This is the outer half of a toy robot's left hand, the back and the curled fingers, and a separate palm closes it on the body's side. Take the wrist axis and the forearm's lower end as datum. The hand turns endlessly in a 6.3 mm hole through the forearm's 1.5 mm end wall, and a friction ring of 5 mm bore sits 5 mm above the datum in a 7.3 mm seat; palm and hand share the wrist's pivot equally. The thumb turns through 40° on a 2 mm pin, 8 mm long, lying fore and aft, its middle 3.4 mm ahead, 4.5 mm toward the body and 6.3 mm down; its tail is 3.2 mm wide and reaches 5.6 mm from the pin. The palm's screw enters 17.5 mm down and 1.5 mm back, from a face 3 mm outward of the axis. The hand holds 20 g, and must survive a 90 N pull and 0.34 N m on the thumb. Volume: 200,000 a year.

Splitting the wrist's pivot along its axis lets each half of the hand carry half a flanged peg, which a mould can draw sideways without slides. The material is ABS, injection moulded with 1.5 mm walls.

The peg is 6 mm across with an 8 mm flange behind the forearm's wall and a 2.4 mm bore. This half takes 45 N of the pull on 11.9 mm², or 3.8 MPa. Past the flange a 5 mm stub with a small bead carries the ring.

Inside, a box grows from the back of the hand toward the thumb. Its end stands 0.1 mm off the pin and keeps it in the palm. A slot in the box, 5.9 mm high, takes the thumb's tail, and its 1.8 mm floor and its roof, cut down to 1.45 mm under the palm's heel, are the stops for both ends of the 40°.

A post for a 2 mm screw meets the palm. The fingers hook round toward the body to hold small things, and three low ridges across them and three grooves in the back are for looks.

The part in CadQuery (millimetres):

```python
"""Left hand. x points away from the body, y back and z up along the wrist axis; the forearm's lower end is at z = -67.7."""

import math
import cadquery as cq

LEFT = (1, 0, 0)
UP = (0, 0, 1)
SIDES = (1, -1)


def both_sides(half):
    """An outline that is symmetric about u = 0, from its one side."""
    return [*half, *((-u, v) for u, v in reversed(half) if u)]


WALL = 1.7
THIN_WALL = 1.5
DRAFT, PIN_DRAFT = 1.2, 0.8
RUN = 0.3
SLIP = 0.1
LEAD_IN = 0.3
OVERRUN = 1.5  # a shell's form runs on past its seam and is trimmed there
SCREW_PILOT, SCREW_POST = 1.6, 4.2
ROD_D = 2
CORD = 1.5
BEAD = (0.3, 0.6)
WRIST_RING = 5
THUMB = (-4.5, -74)
THUMB_OPEN = 40
WRIST_D, WRIST_BORE, WRIST_FLANGE, WRIST_FLANGE_Z = 6, 2.4, 8, (-66, -63.6)
WRIST_RING_Z = WRIST_FLANGE_Z[1] + SLIP + CORD / 2
HAND_TOP = -68
HAND = [  # x, then (y, z) of one side from wrist to fingertips
    (-10, [(9.6, HAND_TOP), (11.6, -71.5), (11.6, -97), (9.6, -99.6)]), (4, [(9.2, -68.3), (11.3, -71.8), (11.3, -94.6), (9.2, -97)]),
    (7.6, [(8.2, -68.5), (10.9, -72.6), (10.9, -90.6), (8.8, -92.8)]), (10.6, [(6.8, -74), (9.8, -77), (9.8, -84), (7.8, -86)]),
    (12, [(5.6, -77.5), (8, -79.2), (8, -81.6), (6.6, -83)])]
GRIP = [(-3.6, -67), (-7.6, -71), (-7.6, -75.5), (-4.5, -78.2), (0, -81), (2, -87), (0.6, -91), (-6.5, -93.2), (-8.8, -96), (-7.4, -100.5)]  # the inside of the claw, (x, z)
PALM = [(0, HAND_TOP), (-6.8, -68.3), (-8.6, -71), (-8.6, -75.8), (-5, -78.8), (-0.5, -81.5), (1.3, -87), (0, -90.4), (-7, -92.4), (-9.4, -95.4),
        (-8.8, -97.4),
        (-7.2, -97.2), (-7.6, -95.8), (-6.1, -93.8), (1.1, -91.7), (2.9, -87), (0.8, -80.5), (-4.1, -77.5), (-7.1, -75.1), (-7.1, -71.4),
        (-5.9, -69.5), (0, -69.3)]
HEEL_Y = 7.6
PALM_SCREW = (1.5, -85.2)
PALM_SEAT = 3
PALM_PILOT_END = HAND[3][0] - WALL  # the back of the hand is lowest over the hole at its fourth section
KNUCKLE, KNUCKLE_D = (3.8, -91.4), 5.6
HAND_VENTS = (-4.6, 0, 4.6)
FINGER_RIDGES, FINGER_RIDGE = (-87.8, -91.2, -94.6), (14.6, 1.7, 0.6)  # across the back of the fingers: long, wide, high
THUMB_Y = -3.4
THUMB_PIN = 8
THUMB_LUG = (4, 3.2)
THUMB_GAP, THUMB_BOX_T = 5, 1.8  # with the hand held, 0.34 N m on the thumb puts 24 MPa in its tail and its stop


def spot(pull, u, v, h):
    return cq.Vector(h, u, v) if pull == LEFT else cq.Vector(u, v, h)


def slope(angle):
    return math.tan(math.radians(angle))


def rect(u0, u1, v0, v1):
    return [(u0, v0), (u1, v0), (u1, v1), (u0, v1)]


def around(at, width, height):
    return rect(at[0] - width / 2, at[0] + width / 2, at[1] - height / 2, at[1] + height / 2)


def grown(outline, by):
    """The outline with each side moved out."""
    points = [cq.Vector(u, v, 0) for u, v in outline]
    way = math.copysign(1, sum(a.cross(b).z for a, b in zip(points, points[1:] + points[:1])))
    out = [(b - a).normalized().cross(cq.Vector(0, 0, way)) for a, b in zip(points, points[1:] + points[:1])]
    return [(p + (m + n) * (by / (1 + m.dot(n)))).toTuple()[:2] for p, m, n in zip(points, out[-1:] + out, out)]


def ring(points, corner=0):
    """A closed outline through the points, each corner rounded over the given length."""
    count = len(points)

    def toward(k, other):
        way = points[other % count] - points[k]
        return points[k] + way * min(corner / way.Length, 0.4)

    edges = []
    for k in range(count):
        if corner:
            edges.append(cq.Edge.makeBezier([toward(k, k - 1), points[k], toward(k, k + 1)]))
        edges.append(cq.Edge.makeLine(toward(k, k + 1), toward((k + 1) % count, k)))
    return cq.Wire.assembleEdges(edges)


def block(outline, half):
    """An outline in (x, z) extruded from y = half to y = -half."""
    return cq.Workplane("XZ", origin=(0, half, 0)).polyline(outline).close().extrude(2 * half)


def prism(outline, h0, h1, corner=0, draft=DRAFT, true_at=None):
    """An outline in (y, z) extruded from x = h0 to h1 and narrowing that way; it has its own size at h0, or at true_at."""
    lean = slope(draft) * math.copysign(1, h1 - h0)
    start = h0 if true_at is None else true_at
    ends = [ring([cq.Vector(h, u, v) for u, v in grown(outline, (start - h) * lean)], corner) for h in (h0, h1)]
    return cq.Workplane(obj=cq.Solid.makeLoft(ends, True))


def turned(pull, at, profile):
    """A solid of revolution about the pull, from (radius, h)."""
    radial = spot(pull, math.cos(1), math.sin(1), 0)
    plane = cq.Plane(spot(pull, *at, 0), radial, radial.cross(cq.Vector(pull)))
    return cq.Workplane(plane).polyline(profile).close().revolve(360, (0, 0, 0), (0, 1, 0))


def peg(pull, at, d, h0, h1, draft=0):
    """A round of diameter d at h0 that widens toward h1."""
    return turned(pull, at, [(0, h0), (d / 2, h0), (d / 2 + abs(h1 - h0) * slope(draft), h1), (0, h1)])


def bore(pull, at, d, h0, h1, draft=0):
    """A hole with a lead-in at its mouth h0; it narrows toward h1."""
    way = math.copysign(LEAD_IN, h1 - h0)
    return turned(pull, at, [(0, h0 - way), (d / 2 + LEAD_IN, h0 - way), (d / 2 + LEAD_IN, h0), (d / 2, h0 + way),
                             (d / 2 - abs(h1 - h0) * slope(draft), h1), (0, h1)])


def ring_stub(ring_d, start, middle):
    """Carries a friction ring, whose middle is at the given height, behind a bead."""
    high, wide = BEAD
    bead = middle + CORD / 2 + SLIP
    return turned(UP, (0, 0), [(0, start), (ring_d / 2, start), (ring_d / 2, bead - high), (ring_d / 2 + high, bead),
                               (ring_d / 2 + high, bead + wide), (0, bead + wide)])


def facing(points):
    return sum((a.cross(b) for a, b in zip(points, points[1:] + points[:1])), cq.Vector()).normalized()


def offset_net(net, inset):
    """A net of sections with every facet moved in by inset; the open side moves out."""
    pull, last = cq.Vector(LEFT), len(net) - 1
    middles = [sum(row, cq.Vector()) * (1 / len(row)) for row in net]
    way = math.copysign(1, facing(net[0]).dot(middles[-1] - middles[0]))
    out = []
    for k, row in enumerate(net):
        end = facing(row) * (way if k else -way) if k in (0, last) else None
        out.append([])
        for i, p in enumerate(row):
            normals = [((row[(i + di) % len(row)] - p) * di).cross((net[k + dk][i] - p) * dk).normalized() * way for di in (1, -1)
                       for dk in (1, -1) if 0 <= k + dk <= last]
            rows, wanted = [cq.Vector(*(0.004 * (a == b) for b in range(3))) for a in range(3)], cq.Vector()
            for n in normals + ([end] if end is not None else []):
                weight = 60 if abs(n.dot(pull)) < 0.06 or n.dot(pull) < -0.95 else 1
                rows = [r + n * (weight * part) for r, part in zip(rows, n.toTuple())]
                wanted += n * (weight * inset * (0.3 if n.dot(pull) < -0.95 else -1))
            a, b, c = rows
            move = (b.cross(c) * wanted.x + c.cross(a) * wanted.y + a.cross(b) * wanted.z) * (1 / a.dot(b.cross(c)))
            if end is not None:
                move += end * (inset * (0.3 if end.dot(pull) < -0.95 else -1) - move.dot(end))
            out[-1].append(p + move)
    return out


def hand_form(inset=0):
    """The form of the hand, lofted along x through its sections and inset by a wall's thickness."""
    rows = [(x, both_sides(side)) for x, side in HAND]
    (h0, first), (h1, second) = rows[:2]
    share = -OVERRUN / (h1 - h0)
    start = (h0 - OVERRUN, [(u + (a - u) * share, v + (b - v) * share) for (u, v), (a, b) in zip(first, second)])
    net = [[cq.Vector(h, u, v) for u, v in outline] for h, outline in (start, *rows[1:])]
    if inset:
        net = offset_net(net, inset)
    corner = max(1.2 - 0.4 * inset, 0.4)
    return cq.Workplane(obj=cq.Solid.makeLoft([ring(row, corner) for row in net], True))


def wrist_half():
    """Half of the wrist's flanged peg, whose end carries the friction ring."""
    low, high = WRIST_FLANGE_Z
    lean = slope(DRAFT)
    wedge = block([(-OVERRUN, low - OVERRUN * lean), (-OVERRUN, high + OVERRUN * lean),
                   (WRIST_FLANGE, high - WRIST_FLANGE * lean), (WRIST_FLANGE, low + WRIST_FLANGE * lean)], WRIST_FLANGE)
    flange = peg(UP, (0, 0), WRIST_FLANGE, low - 1, high + 1).intersect(wedge)
    return (
        peg(UP, (0, 0), WRIST_D, HAND_TOP - 1, low + 0.5)
        .union(flange)
        .union(ring_stub(WRIST_RING, high - 0.5, WRIST_RING_Z))
        .cut(cq.Workplane("XY").box(40, 40, 40).translate((-20, 0, -65)))
    )


def thumb_box():
    """Its end keeps the thumb's pin in the palm's notches; its roof and floor stop the thumb's tail."""
    reach, width = THUMB_LUG
    half, end = reach * math.sin(math.radians(THUMB_OPEN / 2)) + width / 2, THUMB[0] + ROD_D / 2 + SLIP
    box = prism(around((THUMB_Y, THUMB[1]), THUMB_PIN, 2 * (half + THUMB_BOX_T)), 12, end, draft=PIN_DRAFT, true_at=end)
    palm = block([(x, z + RUN) for x, z in (PALM[-5], PALM[-6], (PALM[-5][0], PALM[-6][1]))], 15)
    heel = block(rect(-10, RUN, PALM[-2][1] - SLIP, HAND_TOP), 15)
    gap = prism(around((THUMB_Y, THUMB[1]), THUMB_GAP, 2 * half), end - 1, 13, draft=PIN_DRAFT, true_at=end + 1)
    return box.cut(palm).cut(heel).cut(gap)


def make_left_hand():
    """The back of the hand with the fingers."""
    hand = hand_form()

    x, z = KNUCKLE
    r = KNUCKLE_D / 2
    knuckle = (
        cq.Workplane("XZ", origin=(0, 15, 0))
        .moveTo(x - 12, z - r)
        .lineTo(x, z - r)
        .threePointArc((x + r, z), (x, z + r))
        .lineTo(x - 12, z + r)
        .close()
        .extrude(30)
    )
    for side in SIDES:
        cheek = prism([(side * u, v) for u, v in rect(10.2, 11.9, z - 4, z + 4)], -9, 9, true_at=-2)
        hand = hand.union(cheek.intersect(knuckle))

    vent_top, vent_floor = hand_form(-1), hand_form(0.4)
    for y in HAND_VENTS:
        vent = prism([(y - 0.9, -76), (y + 0.9, -76), (y + 0.3, -85), (y - 0.3, -85)], 14, 5, true_at=12)
        hand = hand.cut(vent_top.intersect(vent.cut(vent_floor)))

    ridge_top = hand_form(-FINGER_RIDGE[2])
    for ridge_z in FINGER_RIDGES:
        ridge = prism(around((0, ridge_z), *FINGER_RIDGE[:2]), 3, 14, 0.5, true_at=9)
        hand = hand.union(ridge_top.intersect(ridge))

    # The inside of the claw, and the place of the palm's heel
    grip = block([(-20, GRIP[0][1]), *GRIP, (-20, GRIP[-1][1])], 20)
    heel = prism(both_sides([(HEEL_Y + SLIP, HAND_TOP + 1), (HEEL_Y + SLIP, HAND_TOP - 4)]), -20, 0, true_at=0)
    inside = (
        hand_form(THIN_WALL)
        .union(grip)
        .union(heel)
        .cut(peg(LEFT, PALM_SCREW, SCREW_POST, PALM_SEAT, 35, PIN_DRAFT))
        .cut(thumb_box())
    )
    return (
        hand.cut(inside)
        .union(wrist_half())
        .cut(peg(UP, (0, 0), WRIST_BORE, HAND_TOP - 0.2, WRIST_RING_Z + 2))
        .cut(bore(LEFT, PALM_SCREW, SCREW_PILOT, PALM_SEAT, PALM_PILOT_END, PIN_DRAFT))
    )


result = make_left_hand()
```
